- A cover for the left flank of a toy robot's lifting arm, which also carries a trim beam below it. One per robot, 40,000 a year.
- Datum A: centre of the front upper pin, on the flat face of the arm behind the cover.
- Upper pins: two, 4.8 mm across, pointing outward at A and 8 mm behind it. Their barbs open behind a wall of 7.0 mm, or in a counterbore of 6.2 mm. A bead on each, 5.2 mm across, stands 0.9 mm proud of the arm's face.
- Lower pins: two, of the same thickness and with the same barbs, pointing up, 28 and 4 mm ahead of A and 4.1 mm out from the arm's face. The trim beam that they hold has its top 20.1 mm below A, and their collars, 5.9 mm across, stand 0.8 mm above it.
- The flank should look closed from the lower front pin to behind the upper pins.
- Load: handling only. The pins must let go, at about 20 N each, before the cover cracks.
- Indoor use; a child presses it on by hand.

The cover has to be a thin shell that still offers a full 7 mm of wall wherever a pin snaps in. I make it in ABS, injection moulded, with a 1.3 mm skin bowed outward so that it does not flex like a flat sheet.

Behind the skin stand only the pieces that the pins need. One boss, 8.7 mm from top to bottom, takes both upper pins through its 7.8 mm depth, and the skin is sunk flat round their holes so that the barbs reach their counterbores. Two blocks at the lower edge, 7.8 mm wide and 7 mm high, take the lower pins, whose barbs open above them in the hollow.

A thicker edge of 1.5 mm runs along the top, and the boss runs straight into it. The lower edge stops 0.2 mm above the trim beam. The mould opens outward from the arm; the lower holes lie across that pull, so one slide cores both.

The part in FreeCAD (millimetres):

```python
"""Arm fairing left."""

import math
import FreeCAD as App
import Part
from FreeCAD import Vector

HOLE = 4.9
SINK_D, SINK = 6.2, 0.8  # counterbore that takes a pin's collar or barb
THICK = 7.8  # section of a beam
HALF = THICK / 2
GRIP = 7.0  # wall behind which a barb catches
DRAFT = 0.6
SLOPE = math.tan(math.radians(DRAFT))
X, Y, Z = Vector(1, 0, 0), Vector(0, 1, 0), Vector(0, 0, 1)


def rect(x0, x1, y0, y1):
    return [(x0, y0), (x0, y1), (x1, y1), (x1, y0)]


def prism(outline, start, end):
    """The convex, clockwise outline from start to end along z, narrowing toward end by the draft."""
    inset = abs(end - start) * SLOPE
    near = [Vector(x, y, start) for x, y in outline]
    count = len(near)
    inward = []  # normal of the side that leaves each corner
    for i in range(count):
        side = near[(i + 1) % count] - near[i]
        inward.append(Vector(side.y, -side.x, 0).normalize())
    far = []
    for i in range(count):
        a, b = inward[i - 1], inward[i]
        far.append(near[i] + (a + b) * (inset / (1 + a.dot(b))) + Z * (end - start))
    loops = [near, far]
    loops += [[near[i - 1], near[i], far[i], far[i - 1]] for i in range(count)]
    faces = [Part.Face(Part.makePolygon(loop + loop[:1])) for loop in loops]
    return Part.makeSolid(Part.Shell(faces))


def bar(run, wide, top, bottom):
    """Round-ended bar along x between two points, narrowing toward its bottom by the draft."""
    (x0, y), (x1, _) = run
    deep = top - bottom
    r = wide / 2
    small = r - deep * SLOPE
    left = Part.makeCone(small, r, deep, Vector(x0, y, bottom), Z, 180).rotated(Vector(x0, y, 0), Z, 90)
    right = Part.makeCone(small, r, deep, Vector(x1, y, bottom), Z, 180).rotated(Vector(x1, y, 0), Z, -90)
    section = Part.makePolygon([
        Vector(x0, y - small, bottom),
        Vector(x0, y + small, bottom),
        Vector(x0, y + r, top),
        Vector(x0, y - r, top),
        Vector(x0, y - small, bottom),
    ])
    middle = Part.Face(section).extrude(X * (x1 - x0))
    return left.multiFuse([middle, right]).removeSplitter()


def core(d, base, way, deep):
    """Round core, d across at its far end; it widens toward its base by the draft."""
    return Part.makeCone(d / 2 + deep * SLOPE, d / 2, deep, base, way)


def pin_holes(centres, mid):
    """Holes for the kit's pins, along z and counterbored at both ends."""
    cores = []
    for x, y in centres:
        for way in (1, -1):
            cores.append(core(HOLE, Vector(x, y, mid + way * (HALF + 0.2)), Z * -way, HALF + 0.2))
            cores.append(core(SINK_D, Vector(x, y, mid + way * (HALF + 0.3)), Z * -way, SINK + 0.3))
    return cores


def side_holes(centres, face, deep=GRIP + 0.4):
    """Holes for the kit's pins from one face along y; the barb catches behind the wall."""
    cores = []
    for z, x in centres:
        base = Vector(x, face - 0.3, z)
        cores.append(core(HOLE - 0.04, base, Y, deep + 0.3))
        cores.append(core(SINK_D, base, Y, SINK + 0.3))
    return cores


SKIN = 1.3


def under_skin(bow, floor, down=0, start=-10, end=90):
    """Everything under a skin that runs from top through bulge to bottom."""
    top, bulge, bottom = [Vector(start, y, z - down) for y, z in bow]
    arc = Part.Arc(top, bulge, bottom).toShape()
    sides = Part.makePolygon([
        bottom,
        Vector(start, bottom.y, floor - 5),
        Vector(start, top.y, floor - 5),
        top,
    ])
    return Part.Face(Part.Wire([arc] + sides.Edges)).extrude(X * (end - start))


NOSE_OUTLINE = [(20.5, 20.1), (20.5, 26), (37, 44), (75, 44), (79, 41), (80, 36), (75, 28), (64, 20.1)]
NOSE_BOW, NOSE_FLOOR = ((45, 44.6), (34, 46), (19, 43.2)), 36.1
NOSE_PINS, NOSE_FEET = [(56, 40), (64, 40)], [(40, 28), (40, 52)]


def arm_fairing():
    """x toward the robot's rear, y up, z outward from its middle; datum A lies at (56, 40, 35.9)."""
    low = NOSE_OUTLINE[0][1]
    piece = prism(NOSE_OUTLINE, NOSE_FLOOR, 50)
    piece = piece.common(under_skin(NOSE_BOW, NOSE_FLOOR))

    hollow = under_skin(NOSE_BOW, NOSE_FLOOR, SKIN)
    hollow = hollow.cut(prism(rect(38, 85, 42.4, 50), 47, NOSE_FLOOR))
    hollow = hollow.cut(bar(NOSE_PINS, 9.6, 47, NOSE_FLOOR))
    hollow = hollow.cut(prism(rect(56, 64, 40, 50), 47, NOSE_FLOOR))
    for _, x in NOSE_FEET:
        hollow = hollow.cut(prism(rect(x - 3.9, x + 3.9, low - 2, low + GRIP + 0.05), 47, NOSE_FLOOR + 0.2))
    piece = piece.cut(hollow).removeSplitter()

    piece = piece.cut(bar(NOSE_PINS, 7, 47, NOSE_FLOOR + THICK))
    for hole in pin_holes(NOSE_PINS, NOSE_FLOOR + HALF) + side_holes(NOSE_FEET, low):
        piece = piece.cut(hole)
    return piece.removeSplitter()


result = arm_fairing()
Part.show(result)
```
